This gear passes a helicopter model's motor torque, 1.8 N m at peak and up to 15,170 rpm, to an acetal wheel of 96 teeth, module 1 and 20 degrees, at a centre distance of 55 mm; the wheel's profile shift will be made equal and opposite to the pinion's. It sits on a 5.96 mm shaft with a flat 6 mm long, 2.5 mm from the axis. Counted up from the flat's middle, the wheel's teeth lie from 4 to 14 mm, and below 3 mm another gear comes within 10 mm of the shaft's axis. The gears run dry, and 300 pinions are needed a year.

The distance leaves 110 - 96 = 14 teeth. At 20 degrees, fewer than 17 are undercut, and 14 need a shift of at least 0.18; I take +0.3. The root is then 12.1 mm across and leaves 3 mm of steel over the 6 mm bore.

At peak a tooth carries 1.8 / 0.007 = 257 N, so I use 42CrMo4, turned, reamed and hobbed. The face is 12 mm, 1 mm more than the wheel's at each end, so the wheel always bears over its full width.

A hub 6 mm long below the teeth holds one M3 set screw on the flat. At 12 mm across it lies just under the tooth roots, so the hob runs out over it, and it clears the neighbouring gear by 4 mm. Its 3 mm wall gives the screw six turns of thread. That single screw is the part to watch at peak torque.

The model, in build123d:

```python
"""Pinion. The hub's lower end lies on z = 0, and the middle of the shaft's flat at z = 3."""

import math
from build123d import *

LEAD = 0.3                       # lead-in chamfer at the bore's lower mouth
MODULE, BACKLASH = 1, 0.08
PINION_TEETH = 14
SHIFT = 0.3
EXTENSION_D = 6
PINION_HUB = 6
PINION_FACE = 12
X = Vector(1, 0, 0)
Z = Vector(0, 0, 1)
SUB = Mode.SUBTRACT
ON_BASE = (Align.CENTER, Align.CENTER, Align.MIN)


def half_section(points):
    """A closed half section (r, z), to revolve about Z."""
    with BuildSketch(Plane.XZ) as sketch:
        with BuildLine():
            Polyline(*points, close=True)
        make_face()
    return sketch.sketch


def hole(d, at, way, depth, lead=0.0, far_lead=0.0):
    """A plain hole from the point at along way, with chamfers at its mouths."""
    r = d / 2
    mouth = [(r + lead, 0), (r, lead)] if lead else [(r, 0)]
    end = [(r, depth - far_lead), (r + far_lead, depth)] if far_lead else [(r, depth)]
    place = Plane(at, z_dir=way)
    revolve(place * half_section([(0, 0), *mouth, *end, (0, depth)]), Axis(at, way), mode=SUB)


def teeth(count, shift=0.0, plane=Plane.XY):
    """An involute spur gear of 20 degrees, with a tooth on +x."""
    angle = math.radians(20)
    pitch = MODULE * count / 2
    base, tip, root = pitch * math.cos(angle), pitch + MODULE * (1 + shift), pitch - MODULE * (1.25 - shift)
    involute = lambda r: math.tan(a := math.acos(min(base / r, 1))) - a
    half = lambda r: (MODULE * (math.pi / 2 + 2 * shift * math.tan(angle)) - BACKLASH) / (2 * pitch) + involute(pitch) - involute(r)
    point = lambda r, a: (r * math.cos(a), r * math.sin(a))
    foot, step = max(base, root), 2 * math.pi / count
    flank = (foot, (2 * foot + tip) / 3, tip)
    edges = []
    for k in range(count):
        rise, fall = [[point(r, k * step + s * half(r)) for r in flank] for s in (-1, 1)]
        gap = [point(root, k * step + half(foot)), point(root, (k + 1) * step - half(foot))]
        links = [fall[0], *gap, point(foot, (k + 1) * step - half(foot))] if foot > root else gap
        edges += [Edge.make_three_point_arc(*rise), Edge.make_line(rise[2], fall[2]), Edge.make_three_point_arc(*fall[::-1])]
        edges += [Edge.make_line(a, b) for a, b in zip(links, links[1:])]
    return plane * Face(Wire(edges))


with BuildPart() as pinion:
    extrude(teeth(PINION_TEETH, SHIFT, Plane.XY.offset(PINION_HUB)), PINION_FACE, dir=Z)
    Cylinder(6, PINION_HUB, align=ON_BASE)
    hole(EXTENSION_D, (0, 0, 0), Z, PINION_HUB + PINION_FACE, LEAD)
    hole(3, (6, 0, PINION_HUB / 2), -X, 6)

result = pinion.part
```
